A drone battery holds a stack of 14 pouch cells in a moulded case. Something has to fill the space on either side of the stack, hold it still and let the cells swell as they age.

1. Stack: 91 mm thick. Each large face is 168 x 212 mm.
2. The case's wall faces it at a distance that grows from 9 mm at the bottom to 11 mm at the top.
3. With age the stack thickens by up to a tenth, half of it on each side.
4. The stack weighs 5.7 kg, and hard landings reach 3 g.
5. No hard edge or point may press on a pouch.
6. The piece goes onto the stack before the stack is lowered into the case.
7. 40,000 a year, two in each battery.

The gap is wedge-shaped and shrinks with age, so the filler has to be soft over a long travel. Soft open-cell polyether foam does that. It has to be a flame-retardant grade, since the plain foam burns fast and this lies against lithium cells. Closed-cell EPDM wouldn't soak up water if the case ever leaks, but the air trapped in it makes it stiff when it is squeezed far. So the case's seals have to keep the foam dry.

I make it 12 mm thick. In a gap of 9 to 11 mm it is squeezed by 1 to 3 mm from the start, so the stack is held when new. A tenth of 91 mm is 4.5 mm a side, which leaves the foam 4.5 mm at the tightest place. That is a little over a third of its thickness. Air trapped in closed cells would rise to 2.7 times its pressure there, and push on the case's wall with about 170 kPa. At the top, where 6.5 mm is left, it would be half of that. Over the whole sheet this comes to nearly 4 kN, which is far too much for a thin moulded wall. An open-cell grade that takes 6 kPa at 40% squeeze pushes with about 15 kPa at the tightest place and 7 kPa at the top, or about 0.3 kN in all.

The sheet is 156 x 204 mm, a few millimetres inside the stack's face, which gives the squeezed foam room to spread. At 3 g the stack presses on it with 168 N, or about 5 kPa, which this grade carries at less than 40% squeeze. It is a plain rectangle with 5 mm corners, cut on a steel-rule die and glued to the stack.

The model, in build123d:

```python
"""Cell cushion."""

from math import acos, radians, sin, tan
from build123d import *

CASE_R = 5
CUSHION_T = 12
ADD = Mode.ADD


def rect(x0, x1, y0, y1):
    return [(x0, y0), (x1, y0), (x1, y1), (x0, y1)]


def square(half_x, half_y):
    return rect(-half_x, half_x, -half_y, half_y)


def corners_of(points):
    """Each corner with the unit ways to its two neighbours."""
    spots = [Vector(p[0], p[1]) for p in points]
    return [(b, (a - b).normalized(), (c - b).normalized()) for a, b, c in zip(spots[-1:] + spots, spots, spots[1:] + spots[:1])]


def inset(points, by):
    """The outline moved inward; corners keep their radii."""
    hand = 1 if sum(a[0] * b[1] - a[1] * b[0] for a, b in zip(points, points[1:] + points[:1])) > 0 else -1
    moved = [b + (u + v) * (hand * by / v.cross(u).Z) for b, u, v in corners_of(points)]
    return [(m.X, m.Y, *p[2:]) for m, p in zip(moved, points)]


def outline(points, r=0):
    """A polygon with corners of radius r, or of a point's third number."""
    turns = []
    for p, (b, u, v) in zip(points, corners_of(points)):
        radius, half = p[2] if len(p) > 2 else r, acos(max(-1, u.dot(v))) / 2
        turns.append((b + u * (radius / tan(half)), b + (u + v).normalized() * (radius / sin(half) - radius), b + v * (radius / tan(half))) if radius else (b,))
    edges = []
    for here, following in zip(turns, turns[1:] + turns[:1]):
        edges += [Edge.make_three_point_arc(*here)] if len(here) > 1 else []
        edges.append(Edge.make_line(here[-1], following[0]))
    return Face(Wire(edges))


def side_between(a, b):
    ruled = Face.make_surface_from_curves(a, b)
    return Face(Wire.make_polygon([a @ 0, a @ 1, b @ 1, b @ 0])) if ruled.is_planar else ruled


def blend(levels, r=0, on=Plane.XY, mode=ADD):
    """A ruled loft through (height, outline) levels."""
    rims = [on.offset(z) * outline(points, r) for z, points in levels]
    sides = [side_between(a, b) for low, high in zip(rims, rims[1:]) for a, b in zip(low.edges(), high.edges())]
    add(Solid(Shell([rims[0], *sides, rims[-1]])), mode=mode)


def pad(points, z0, z1, draft=0, r=0, on=Plane.XY, mode=ADD):
    """An extrusion from z0 to z1 that narrows by its draft."""
    if draft:
        blend([(z0, points), (z1, inset(points, abs(z1 - z0) * tan(radians(draft))))], r, on, mode)
    else:
        extrude(on.offset(z0) * outline(points, r), amount=z1 - z0, dir=on.z_dir, mode=mode)


CUSHION_PLAN = square(78, 102)

with BuildPart() as cushion:
    pad(CUSHION_PLAN, 0, CUSHION_T, r=CASE_R)

result = cushion.part
```
